The needle marks the centre of the circle and carries the compass while it turns. The user presses up to 10 N on it, and it must not sink ever deeper into the paper or widen the hole.

Measure from the point. The foot's mouth is 7.5 mm up. Above it is a bore 2.1 mm in diameter and 13 mm deep, and the needle needs about 2 mm of travel in it, to be set level with the lead. A clamp made for 2 mm round inserts grips it between 9.1 and 16.7 mm from the point.

It is handled by pupils and kept in a case for years, so it must neither blunt nor rust quickly. One per compass: 300,000 a year.

A plain cone would go on sinking under 10 N. This needle has a fine point 1.9 mm long and 0.6 mm across at its root, then a flat shoulder 1.2 mm across. The shoulder rests on the paper and ends the depth: 10 N on its 0.85 mm² is about 12 MPa. Above it a cone widens over 1.5 mm to the 2 mm shank.

The needle is 18.5 mm long. With 7.5 mm standing out, 11 mm lies in the bore, past the whole length of the clamp and 2 mm short of the bore's end, for setting.

It is made of 420 stainless steel, which hardens enough to keep a point and resists rust. The blank is cropped and shouldered in a header, pointed on a lathe, hardened, then ground on shank and shoulder.

The part in OpenSCAD (millimetres):

```openscad
// Needle. Point at the origin; the shoulder keeps it from sinking in.

$fn = 96;

eps = 0.01;

tip_d = 2;
tip_out = 7.5;
tip_in = 11;
point_d = 0.6;
point_l = 1.9;
shoulder_d = 1.2;
shoulder_l = 1.5;
needle_point = [
    [0, 0],
    [point_d / 2, point_l],
    [shoulder_d / 2, point_l],
    [tip_d / 2, point_l + shoulder_l]
];
profile = concat(needle_point, [
    [tip_d / 2, tip_out + tip_in],
    [0, tip_out + tip_in]
]);

module body() {
    rotate_extrude()
        polygon(profile);
}

body();
```
